This part roofs a robot's electrics, under a pallet conveyor that drips. x forward, y left from centre, z from the floor.

It lies on tubes at y = ±350, z = 597, with M4 threads at x = 0, ±400, and on cross tubes at x = ±670; all are 50 wide. The conveyor rests on pads, 120 x 40, that rise past it at (±557, ±350). Its motor hangs through x 293 to 636, y -30 to 170; its underside is at z = 609.

Also through it: M18 sensors (0, ±489); 22 x 150 grommets (725, 150), (-725, -150); M4 screws (355 and 415, 480).

It needs threads for:
- side covers, inner faces y = ±588: M5 (x ±593, z 519), M4 (x ±255, z 533)
- latches, y = -588: M5, x = ±533 ±23, z 511 and 551; each pulls up 0.5 kN at y = -602. They are screwed on through the side cover, 2 mm steel, which M5 (x ±593, z 357) and M4 (x ±255, z 322) also hold to the body's floor
- housings, x = ±751: M4 (y ±298, z 537)
- equipment plates: M5 (701; -290, -40, 290), and the same turned 180 degrees

Hands must reach in from the sides. 60 a year.

The pads carry the conveyor, so the deck only has to be a roof and a place for threads. I use 3 mm S235, laser cut, bent and powder coated, with pressed-in nuts for every thread.

Pads pass through 132 x 52 mm openings and the motor through one of 372 x 220. The sheet round them is flat, so sponge gaskets can seal against the conveyor 9 mm above.

Deep flanges fold down only where something is screwed on: 102 mm at the sides, and four tabs, 50 wide and 78 deep, at the ends. Each side flange is cut away from x = ±280 to ±495, up to 20 mm below the top, which leaves room for a hand.

From x = -200 to 200, and beyond x = ±625, a plain edge would end at y = ±582, 6 mm short of the covers, and drips would fall in behind them. So a lip 20 mm deep folds down there too, in line with the flanges, and the fold runs unbroken from x = -660 to 660. Beyond that the housings cover the sheet.

Behind each latch 130 mm of flange remains. There 500 N x 15.5 mm / (130 x 3² / 6) = 40 MPa. Six M4 screws hold the deck to the tubes, but they can't hold the latches: about the tube's inner edge, y = -325, 500 N x 277 mm / 25 mm = 5.5 kN would hang on one of them. The side cover takes that pull down to the body's floor. There one M5 screw, tightened to 4 kN, holds 4 kN x 0.15 = 0.6 kN by friction, so the cover's lower screws must be tight before the latches are closed.

CAD program (FreeCAD, mm):

```python
"""Body deck."""

import math
import FreeCAD as App
import Part
from FreeCAD import Vector

BODY_FOOT = 300
BODY_TOP = 600
BODY_X = 757
HALF_W = 590
CORNER = 75
SKIN = 2
CLEAR = {3: 3.4, 4: 4.5, 5: 5.5, 6: 6.6, 8: 9, 10: 11, 12: 13.5}  # ISO 273 clearance holes
CLINCH = {4: (5.4, 7.9), 5: (6.4, 8.7)}  # self-clinching nuts: hole and body
PLATE_T = 10
POST_Y = 350
RISER_Y = 150
RISER_X = 725
GROMMETS = {"Chassis grommet": (48, 48, PLATE_T), "Neck grommet": (16, 28, SKIN), "Floor grommet": (48, 120, 3), "Deck grommet": (22, 150, 3)}  # opening and wall
TRAY_T = 3
TUBE = 50
DECK_Z = BODY_TOP - TRAY_T
FLANGE_FROM, FLANGE_TO, END_TAB_W, HAND_WAY = 200, 625, 50, (280, 495)  # through the deck's flanges a hand reaches the electrics
DECK_LIP_H, DECK_LIP_END = 20, 660  # between and beyond the side flanges a lip closes the gap to the covers, against drips
DECK_SCREWS = (-400, 0, 400)
SEAT_X = 557
SEAT_L = 120
COUPLING_X = 385
COUPLING_Y = 480
COUPLING_SCREW = 30
SIDE_BIG_SCREWS = [(x, z) for x in (-593, 593) for z in (357, 519)]
SIDE_SMALL_SCREWS = [(x, z) for x in (-255, 255) for z in (322, 533)]
WELL_Z = 458
PANEL_FRAME_T = 4
END_SCREW_Y = 298
END_SCREW_HIGH = 537
SENSOR_HOLE = 18.3
GEAR_PLATE_BOLTS = [(701, y) for y in (-290, -40, 290)]
CHAIN_PITCH = 12.7
ROLLERS = 9
ROLLER_PITCH = 11 * CHAIN_PITCH
ROLLER_Y = [(k - ROLLERS // 2) * ROLLER_PITCH for k in range(ROLLERS)]
GAP_Y = [y + ROLLER_PITCH / 2 for y in ROLLER_Y[:-1]]
PRESENCE_Y = GAP_Y[-1]  # a sensor in the deck looks up at each end of the pallet
GEARMOTOR_Y = ROLLER_PITCH / 2
MOTOR_WAY_X, MOTOR_WAY = 456, (372, 220)  # the deck's opening
LATCH_X = 533
LATCH_Z = 545
LATCH_SCREWS = [(x, z) for x in (-23, 23) for z in (-34, 6)]
X, Y, Z = Vector(1, 0, 0), Vector(0, 1, 0), Vector(0, 0, 1)
SIGNS = (1, -1)


def block(x0, x1, y0, y1, z0, z1):
    corner = Vector(min(x0, x1), min(y0, y1), min(z0, z1))
    return Part.makeBox(abs(x1 - x0), abs(y1 - y0), abs(z1 - z0), corner)


def rounded_block(x, y, width, length, r, z0, z1):
    """A block centred on x and y, with its upright edges rounded."""
    box = block(x - width / 2, x + width / 2, y - length / 2, y + length / 2, z0, z1)
    return box.makeFillet(r, [e for e in box.Edges if e.BoundBox.ZLength > (z1 - z0) / 2])


def holes(d, way, points, depth=8):
    """Holes that reach depth to both sides of the points."""
    return [Part.makeCylinder(d / 2, 2 * depth, Vector(*p) - way * depth, way) for p in points]


def quad(x, y):
    return [(i * x, j * y) for i in SIGNS for j in SIGNS]


def at_z(points, z):
    return [(x, y, z) for x, y in points]


def both_ends(points):
    """The rear half repeats the front half, turned."""
    return [(s * x, s * y) for s in SIGNS for x, y in points]


def strip(out, edge, height, t):
    """Section of bent sheet: flat under the deck's top, then down at edge; the inside radius is t."""
    def at(inward, down):
        return out * (edge - inward) + Z * (BODY_TOP - down)

    m = 1 - math.sqrt(0.5)
    return Part.Face(Part.Wire([
        Part.makeLine(at(20, 0), at(2 * t, 0)),
        Part.Arc(at(2 * t, 0), at(2 * t * m, 2 * t * m), at(0, 2 * t)).toShape(),
        Part.makeLine(at(0, 2 * t), at(0, height)),
        Part.makeLine(at(0, height), at(t, height)),
        Part.makeLine(at(t, height), at(t, 2 * t)),
        Part.Arc(at(t, 2 * t), at(t + t * m, t + t * m), at(2 * t, t)).toShape(),
        Part.makeLine(at(2 * t, t), at(20, t)),
        Part.makeLine(at(20, t), at(20, 0)),
    ]))


def cable_way(name, x, y, z0, z1):
    """The opening for a grommet."""
    width, length = GROMMETS[name][:2]
    r, h = width / 2, (length - width) / 2
    a, b = Vector(x + r, y - h, z0), Vector(x + r, y + h, z0)
    c, d = Vector(x - r, y + h, z0), Vector(x - r, y - h, z0)
    outline = Part.Wire([
        Part.makeLine(a, b),
        Part.Arc(b, Vector(x, y + h + r, z0), c).toShape(),
        Part.makeLine(c, d),
        Part.Arc(d, Vector(x, y - h - r, z0), a).toShape(),
    ])
    return Part.Face(outline).extrude(Z * (z1 - z0))


def nut_holes(nuts):
    """nuts: sets of clinch nuts, as (thread, the way that their bodies point, places on the sheet's far face)."""
    return [hole for d, way, points in nuts for hole in holes(CLINCH[d][0], way, points)]


TRAY_Y = HALF_W - SKIN
DECK_END = BODY_X - SKIN - PANEL_FRAME_T
SEAT_WAY = (SEAT_L + 12, TUBE + 2)
COUPLING_SCREWS = [(COUPLING_X + s * COUPLING_SCREW, COUPLING_Y) for s in SIGNS]


def flange_nuts(end_x, end_z):
    """A tray's nuts for the side covers and for the housings, whose screws lie at end_z."""
    sides = [(d, Y * -s, [(x, s * (TRAY_Y - TRAY_T), z) for x, z in points if (z > WELL_Z) == (end_z > WELL_Z)])
             for d, points in ((5, SIDE_BIG_SCREWS), (4, SIDE_SMALL_SCREWS)) for s in SIGNS]
    return [*sides, *[(4, X * -s, [(s * (end_x - TRAY_T), k * END_SCREW_Y, end_z) for k in SIGNS]) for s in SIGNS]]


DECK_NUTS = [(5, Z * -1, at_z(both_ends(GEAR_PLATE_BOLTS), DECK_Z)), (5, Y, [(s * LATCH_X + x, TRAY_T - TRAY_Y, LATCH_Z + z) for x, z in LATCH_SCREWS for s in SIGNS]),
             *flange_nuts(DECK_END, END_SCREW_HIGH)]


def tray_flanges(end_x, side_h, end_h):
    """Side flanges, in one length with the lips, and end tabs."""
    flanges = []
    for s in SIGNS:
        side = strip(Y * s, TRAY_Y, side_h, TRAY_T)
        side.translate(X * -DECK_LIP_END)
        flanges.append(side.extrude(X * (2 * DECK_LIP_END)))
        for y in (-END_SCREW_Y, END_SCREW_Y):
            tab = strip(X * s, end_x, end_h, TRAY_T)
            tab.translate(Y * (y - END_TAB_W / 2))
            flanges.append(tab.extrude(Y * END_TAB_W))
    return flanges


def make_body_deck():
    deck = rounded_block(0, 0, 2 * DECK_END - 4 * TRAY_T, 2 * TRAY_Y - 4 * TRAY_T, CORNER - 8, DECK_Z, BODY_TOP)
    z0, z1 = DECK_Z - 1, BODY_TOP + 1
    openings = [rounded_block(x, y, *SEAT_WAY, 6, z0, z1) for x, y in quad(SEAT_X, POST_Y)]
    openings.append(rounded_block(MOTOR_WAY_X, GEARMOTOR_Y, *MOTOR_WAY, 6, z0, z1))
    openings += holes(SENSOR_HOLE, Z, [(0, s * PRESENCE_Y, DECK_Z) for s in SIGNS])
    openings += [cable_way("Deck grommet", x, y, z0, z1) for x, y in both_ends([(RISER_X, RISER_Y)])]
    openings += holes(CLEAR[4], Z, at_z([(x, s * POST_Y) for x in DECK_SCREWS for s in SIGNS] + COUPLING_SCREWS, DECK_Z))
    deck = deck.cut(openings)

    deck = deck.multiFuse(tray_flanges(DECK_END, 102, 78)).removeSplitter()

    # only the lip stays between and beyond the side flanges, and over the hand ways
    gaps = [(-FLANGE_FROM, FLANGE_FROM)]
    for s in SIGNS:
        gaps += [(s * HAND_WAY[0], s * HAND_WAY[1]), (s * FLANGE_TO, s * (DECK_LIP_END + 1))]
    deck = deck.cut([block(x0, x1, -HALF_W, HALF_W, BODY_FOOT, BODY_TOP - DECK_LIP_H) for x0, x1 in gaps])

    return deck.cut(nut_holes(DECK_NUTS))


result = make_body_deck()
Part.show(result)
```
